A pan servo sits in a moulded box on a model aircraft, and the box is open at the bottom. Design what closes it. Heights are from the box's mounting face, lengths from its centre.

- Opening: 36.5 × 13.8 mm, corners R1.5. Nothing may stand proud of the mounting face.
- Servo: bottom at 2.5, rear end 11.5 behind centre. Its front ear is already screwed.
- The rear ear is still loose: underside at 16, hole 14 behind centre. Above it, from 18, is a boss cored 4.7 deep for a 1.7 mm tapping screw. This part must secure the ear.
- The right side wall has a notch, 15.6 ahead of centre and open at the bottom, where it is 4.2 wide; each side leans in by 3°. The servo's flat lead, 0.9 thick, leaves through it at height 7.2. Close the notch below the lead.
- The servo must not sag if its front screw loosens.

One screw can do two jobs here. A 4.4 mm post rises from the plate to the underside of the loose ear, and a 1.7 × 20 screw runs up through it into the boss, clamping the ear and holding the cover. The head lies in a 1.45 mm counterbore, and the plate sits 0.3 mm behind the mounting face, so nothing stands proud.

The post's thicker foot is cut off flat on the servo's side, 0.2 mm clear of its case. A 1 mm rib stops 0.2 mm short of the servo's bottom: it catches a sagging servo but doesn't push on a sound one. A tongue fills the notch to 6.2 mm, which leaves the lead about 0.5 mm.

The piece is injection moulded in ABS, 1.5 mm thick, with 0.15 mm of play round its edge. A core pin forms the long hole; post and hole taper by 0.6° to leave the mould.

CAD program (CadQuery, mm):

```python
"""Base cover. Shuts the box. Its post clamps the servo's rear ear, its rib stops just short of the servo's bottom and its tongue fills the notch up to the lead.
x runs to the rear and y to the right; z runs into the box from the plate's outer face, which lies 0.3 behind the mounting face."""

import cadquery as cq

PAN_X = -5.5  # pan axis, from the box's centre
WALL = 1.5
DRAFT = 1.5
RIB, RIB_DRAFT = 1.0, 0.6
CLEAR_D = 2.0
SINK_D = 3.6
SINK_BOSS_D = 5.4
SERVO_L = 23
SERVO_W = 12.2
SERVO_OFFSET = 5.5  # shaft to the middle of the body
EAR_PITCH = 28
EAR_Z = 13.5
EAR_X = (SERVO_OFFSET - EAR_PITCH / 2, SERVO_OFFSET + EAR_PITCH / 2)
LEAD_EXIT = (SERVO_OFFSET - SERVO_L / 2 - 0.5, 0, 4.7)  # in the middle of the end next to the shaft
BOX_L = 39.5
BOX_W = 16.8
BOX_R = 3
PAN_SERVO_Z = 2.5
LEAD_NOTCH_X, LEAD_NOTCH_W, LEAD_NOTCH_H = -15.6, 4.2, 11.4  # lets the servo's plug through on edge
LEAD_Z = PAN_SERVO_Z + LEAD_EXIT[2]
COVER_Z, COVER_PLAY, COVER_SINK = 0.3, 0.15, 1.45  # the cover lies behind the mounting face
POST_X, POST_D, REST_X = PAN_X + EAR_X[1], 4.4, -9


def box_body(inset, top, edge=0.4):
    outline = (
        cq.Sketch()
        .rect(BOX_L - 2 * inset, BOX_W - 2 * inset)
        .vertices()
        .fillet(BOX_R - inset)
        .reset()
    )
    return (
        cq.Workplane("XY")
        .placeSketch(outline)
        .extrude(top, taper=DRAFT)
        .faces(">Z")
        .edges()
        .fillet(edge)
    )


def lead_notch(play=0.0, height=LEAD_NOTCH_H):
    """The pan servo's lead leaves here; the notch is open to the bottom and needs no slide."""
    return (
        cq.Workplane("XY")
        .moveTo(LEAD_NOTCH_X, BOX_W / 2 - 1.7)
        .rect(LEAD_NOTCH_W - 2 * play, 4.4 - 2 * play)
        .extrude(height, taper=3)
    )


post, beside_servo = PAN_SERVO_Z + EAR_Z - COVER_Z, POST_X - POST_D / 2 - 0.1
foot = (
    cq.Workplane("XY")
    .moveTo(POST_X, 0)
    .circle(SINK_BOSS_D / 2 + 0.3)
    .extrude(COVER_SINK + WALL, taper=3)
    .intersect(cq.Workplane("YZ", origin=(beside_servo, 0, 0)).rect(20, 20).extrude(10))
)
tongue = lead_notch(COVER_PLAY, LEAD_Z - 1 - COVER_Z).cut(
    cq.Workplane("XY", origin=(0, 0, WALL))
    .rect(BOX_L, BOX_W - 2 * WALL)
    .extrude(LEAD_NOTCH_H, taper=-RIB_DRAFT)
)
rib = (
    cq.Workplane("XY")
    .moveTo(REST_X, 0)
    .rect(RIB, SERVO_W / 2)
    .extrude(PAN_SERVO_Z - 0.2 - COVER_Z, taper=RIB_DRAFT)
)
cover = (
    box_body(WALL + COVER_PLAY, WALL)
    .union(foot)
    .union(tongue)
    .union(rib)
    .union(
        cq.Workplane("XY")
        .moveTo(POST_X, 0)
        .circle(POST_D / 2)
        .extrude(post, taper=RIB_DRAFT)
    )
    .cut(
        cq.Workplane("XY")
        .moveTo(POST_X, 0)
        .circle(SINK_D / 2)
        .extrude(COVER_SINK, taper=DRAFT)
    )
    .cut(
        cq.Workplane("XY", origin=(0, 0, COVER_SINK))
        .moveTo(POST_X, 0)
        .circle(CLEAR_D / 2 + 0.1)
        .extrude(post, taper=RIB_DRAFT)
    )
)

result = cover
```
